- A bent brass terminal of about 1 g is cut loose at the last cutting station of a stamping die. This part leads it out at the die's far end by its own weight.
- Datum: x across and y along the feed from the die's centre; height from the top of the backing plate on which the part stands.
- The terminal lies over x -24 to -1.5, y 119.5 to 129. Its bent ears may hang down to a height of 22 mm.
- Walls stand at x = -26, x = -1.2 and y = 118.7. The far side is open.
- The backing plate ends at y = 142, above an open notch through which the terminals leave.
- The plate has a 5.5 mm hole at (-14, 128), reached from below.
- Up to 400 terminals a minute, slightly oily. 20 dies a year, one part in each.

Gravity alone has to move the terminal, so the top is one straight slope of 30 degrees. A piece slides on it as long as friction stays below tan 30 = 0.58.

The block is 23 mm wide and 25 mm long, which catches nearly the whole terminal and still clears the walls. Its upper edge is 21.2 mm high, at least 0.8 mm under the hanging ears. The slope falls to 6.8 mm at y = 144.5. This lower end overhangs the backing plate by 2.5 mm, so terminals drop past the plate's edge into the notch.

The load is tiny, so plain C45 will do: sawn from bar, drilled, tapped and ground on the slope.

One M5 thread, 8 mm deep, takes a screw from below. It lies toward the high end, where the block is about 16 mm thick and the drilled hole does not break through. The wall 0.5 mm from the left flank lets the chute turn only a few degrees on its single screw.

The model, in OpenSCAD:

```openscad
// Chute. The origin is the middle of its base, which stands on the backing plate
// at x = -14, y = 132 from the die's centre; the axes run as in the die.

$fn = 96;

CHUTE_W = 23;
CHUTE_L = 25;
CHUTE_H = 14;
CHUTE_SLOPE = 30;
CHUTE_TAP = 8;
CHUTE_SCREW_Y = -4;
TAP_DRILL = 4.2;  // for M5
RUN_OUT = 4;  // the tap drill goes on past the thread
SMALL = 5;
eps = 0.01;

rise = CHUTE_L / 2 * tan(CHUTE_SLOPE);

// Blind hole going up from z = 0
module hole(d, depth) {
    translate([0, 0, -eps])
        cylinder(d = d, h = depth + eps);
}

module tapped(m, depth) {
    hole(m, depth);
    hole(TAP_DRILL, depth + RUN_OUT);
}

module chute() {
    difference() {
        rotate([90, 0, 90])
            linear_extrude(height = CHUTE_W, center = true)
                polygon([
                    [-CHUTE_L / 2, 0],
                    [CHUTE_L / 2, 0],
                    [CHUTE_L / 2, CHUTE_H - rise],
                    [-CHUTE_L / 2, CHUTE_H + rise]
                ]);
        translate([0, CHUTE_SCREW_Y, 0])
            tapped(SMALL, CHUTE_TAP);
    }
}

chute();
```
